The cylinder of a pneumatic gripper is open at its rear. This part shuts it and is also the face by which the gripper is mounted. Heights are from the cylinder's rear rim, positive into the bore.

The cylinder body is Ø44.4, cut flat at 17.6 from the axis on its 240° side, with a Ø33 bore at its mouth and three M3 threads in the rim at radius 19.3 (60°, 180°, 300°). The piston's Ø14 boss must stop at 4. An air port of Ø5 enters the bore at 6.5.

Behind, a flat seat at -8 covers the whole face, so nothing may stand proud of it. Three M4 screws come through it at radius 12 (60°, 180°, 300°) and reach 6 into this part. Two Ø3 dowels sit at radius 12 (0°, 120°), to be pressed in here with 5 standing out.

Pressure is 7 bar. A side push of 130 N acts at 88, towards the flat, and the mounting passes 2.1 N m. Yearly need: 200.

A plate 8 thick with a 4 mm spigot fills the space between seat and piston stop. The spigot ends level with the port's lower edge, so the air way stays open. It is turned from 6061-T6 and anodised.

The spigot is Ø32.9, with a groove for a 1.5 mm O-ring that is squeezed by 20%. At 7 bar the air pushes with 600 N. About the rim's edge at the flat that makes 10.6 N m. With the side load's 11.5 N m, the worst M3 screw, 36.9 from that edge, carries about 550 N, or 109 MPa.

The M3 heads lie in pockets 3.2 deep, open at the edge, so the rear face stays flat on its seat. The M4 holes are blind: drilled 8.5 into 12 mm of metal, they can't leak. The two dowel holes are 0.02 tight and 5 deep, which leaves half of each pin standing to place the gripper.

CAD program (FreeCAD, mm):

```python
"""Rear cover. Closes the cylinder and is the gripper's mounting face. z = 0 is its rear face, 8 behind the cylinder's rim, and z points into the bore."""

import FreeCAD as App
import Part
from FreeCAD import Vector
from math import cos, radians, sin

PITCH = {2.5: 0.45, 3: 0.5, 4: 0.7, 5: 0.8, 6: 1.0}  # ISO metric coarse
CLEAR = {2.5: 2.9, 3: 3.4, 4: 4.5}  # ISO 273 clearance holes
PRESS = 0.02
SPIGOT_PLAY = 0.05
RING_GROOVE_W = 2  # for O-rings of 1.5 cord
BODY_D = 44.4
ENTRY_D = 33
REAR_T, REAR_SPIGOT_H = 8, 4
REAR_GROOVE_D = 30.6
REAR_SCREW = 3
REAR_SCREW_R = 19.3
REAR_POCKET_W, REAR_POCKET_H = 6.6, 3.2
BETWEEN_JAWS = (60, 180, 300)
FACE_R = 12
FACE_SCREW = 4
FACE_THREAD = 7.2
FACE_DRILLED = 8.5
DOWEL, DOWEL_L, DOWEL_ANGLES = 3, 10, (0, 120)


def polar(r, angle):
    return Vector(r * cos(radians(angle)), r * sin(radians(angle)), 0)


def around(r, angles):
    return [polar(r, a) for a in angles]


def revolved(points):
    """A solid from a half section in radius and height, revolved about z."""
    corners = [Vector(r, 0, z) for r, z in points]
    section = Part.Face(Part.makePolygon(corners + corners[:1]))
    return section.revolve(Vector(0, 0, 0), Vector(0, 0, 1), 360)


def drilled_hole(d, depth, at):
    """Drilled from the rear face, up into the cover."""
    return Part.makeCylinder(d / 2, depth, at)


def tapped_hole(d, thread, drilled, at):
    return [drilled_hole(d, thread, at), drilled_hole(d - PITCH[d], drilled, at)]


def dowel_hole(d, depth, at):
    """Reamed to depth, over a pilot drill that goes 1 further."""
    return [drilled_hole(d, depth, at), drilled_hole(round(d - 0.2, 1), depth + 1, at)]


REAR_SPIGOT_R = ENTRY_D / 2 - SPIGOT_PLAY  # with room for the anodising
REAR_OUTSIDE = [(REAR_SPIGOT_R - 0.3, REAR_T + REAR_SPIGOT_H), (REAR_SPIGOT_R, REAR_T + REAR_SPIGOT_H - 0.3), (REAR_SPIGOT_R, REAR_T), (BODY_D / 2, REAR_T), (BODY_D / 2, 0.3), (BODY_D / 2 - 0.3, 0)]


def groove(inner_d, outer_d, middle, width):
    return revolved([(inner_d / 2, middle - width / 2), (outer_d / 2, middle - width / 2), (outer_d / 2, middle + width / 2), (inner_d / 2, middle + width / 2)])


def screw_pocket(angle):
    """Round about the screw and open at the cover's rim."""
    r = REAR_POCKET_W / 2
    outer = REAR_SCREW_R + REAR_POCKET_W
    end = Part.Arc(Vector(REAR_SCREW_R, r, 0), Vector(REAR_SCREW_R - r, 0, 0), Vector(REAR_SCREW_R, -r, 0)).toShape()
    sides = Part.makePolygon([Vector(REAR_SCREW_R, -r, 0), Vector(outer, -r, 0), Vector(outer, r, 0), Vector(REAR_SCREW_R, r, 0)])
    pocket = Part.Face(Part.Wire([end] + sides.Edges)).extrude(Vector(0, 0, REAR_POCKET_H))
    return pocket.rotated(Vector(0, 0, 0), Vector(0, 0, 1), angle)


cover = revolved([(0, REAR_T + REAR_SPIGOT_H), *REAR_OUTSIDE, (0, 0)])
cover = cover.cut(groove(REAR_GROOVE_D, ENTRY_D, REAR_T + REAR_SPIGOT_H / 2, RING_GROOVE_W))
for angle in BETWEEN_JAWS:
    cover = cover.cut(screw_pocket(angle))

holes = [drilled_hole(CLEAR[REAR_SCREW], REAR_T, at) for at in around(REAR_SCREW_R, BETWEEN_JAWS)]
for at in around(FACE_R, BETWEEN_JAWS):
    holes += tapped_hole(FACE_SCREW, FACE_THREAD, FACE_DRILLED, at)
for at in around(FACE_R, DOWEL_ANGLES):
    holes += dowel_hole(DOWEL - PRESS, DOWEL_L / 2, at)
for hole in holes:
    cover = cover.cut(hole)

result = cover.removeSplitter()
Part.show(result)
```
